Where a robot vacuum's fan blows into the exhaust duct, a seal has to keep the air from leaking back into the body, where it would stir up dust round the electronics.

The fan's outlet is a rectangular mouth, 17.25 mm wide and 16 mm high. The flat land round it is only about 2 mm wide on three sides. Facing it at 2.7 mm is the duct's flat wall, with an opening of the same size. That wall reaches at least 4.6 mm past the opening on every side. The fan stands on rubber mounts and can shift slightly; the duct is screwed to the chassis and goes in first. The fan then slides down past the seal from above. Air leaves at about 33 m/s. We need 100,000 a year.

The narrow land decides this seal. On a 2 mm edge a thin ring could slip off when the fan shifts, so I make the band 4 mm wide all round. It overlaps the land fully and still has 2 mm in hand outward. Where a shift carries the narrow land in over the opening, the overlap shrinks by as much: after 1 mm, 1 mm is left.

The inside is cut to the opening itself, 17.25 × 16 mm, so the jet meets no step. The outside is 25.25 × 24 mm with 5 mm corners, and it stays on the duct's wall.

Foam 4 mm thick fills the 2.7 mm gap with a squeeze of a third, soft enough not to tie the fan to the duct. It is die-cut from self-adhesive sheet and stuck to the duct. The fan rubs along it on its way down, and the adhesive has to hold it against that.

The model, in build123d:

```python
"""Outlet gasket. x is measured across the mouth from the fan's axis, y up from the floor the robot stands on;
z = 0 is the face toward the fan, and the face at z = 4 sticks to the duct."""

import math
from build123d import *

def both(*points):
    """Each point on the right, then on the left."""
    return [(side * x, y) for x, y in points for side in (1, -1)]


DRAFT = 1
GASKET_T = 4
FAN_Z = 41
FAN_RIM = 59
SCROLL_R, SCROLL_STEPS = 34.5, (2.5, 6)  # three arcs: the channel grows from 2.4 at the tongue to 14 wide, and is 16 high
OUTLET_X = 27


def rect(x0, x1, y0, y1, r=0, mirrored=False):
    """A rectangle between these lines, with round corners; mirrored: also on the other side of x = 0."""
    centre = ((x0 + x1) / 2, (y0 + y1) / 2)
    with BuildSketch() as sketch:
        with Locations(*(both(centre) if mirrored else [centre])):
            RectangleRounded(abs(x1 - x0), abs(y1 - y0), r) if r else Rectangle(abs(x1 - x0), abs(y1 - y0))
    return sketch.sketch


def pad(outline, z0, z1, draft=DRAFT, mode=Mode.ADD, on=Location()):
    """Extrudes the outline from z0 to z1; the draft narrows it toward z1."""
    return extrude(outline.moved(on * Pos(0, 0, z0)), abs(z1 - z0), dir=Plane(on).z_dir * math.copysign(1, z1 - z0), taper=draft, mode=mode)


SCROLL_CENTRES = [(-SCROLL_STEPS[0] / 2, SCROLL_STEPS[0] / 2), (SCROLL_STEPS[0] / 2, SCROLL_STEPS[0] / 2), (SCROLL_STEPS[0] / 2, SCROLL_STEPS[0] / 2 - SCROLL_STEPS[1])]
SCROLL_RADII = [SCROLL_R + sum(SCROLL_STEPS[:k]) for k in range(3)]
OUTLET_SIDE = SCROLL_CENTRES[2][0] + SCROLL_RADII[2]
OUTLET_WINDOW = (OUTLET_X, OUTLET_SIDE, FAN_Z + 2, FAN_RIM)


def outlet_window(more=0):
    x0, x1, z0, z1 = OUTLET_WINDOW
    return rect(x0 - more, x1 + more, z0 - more, z1 + more, 1 + more)


with BuildPart() as gasket:
    pad(outlet_window(4) - outlet_window(), 0, GASKET_T, 0)

result = gasket.part
```
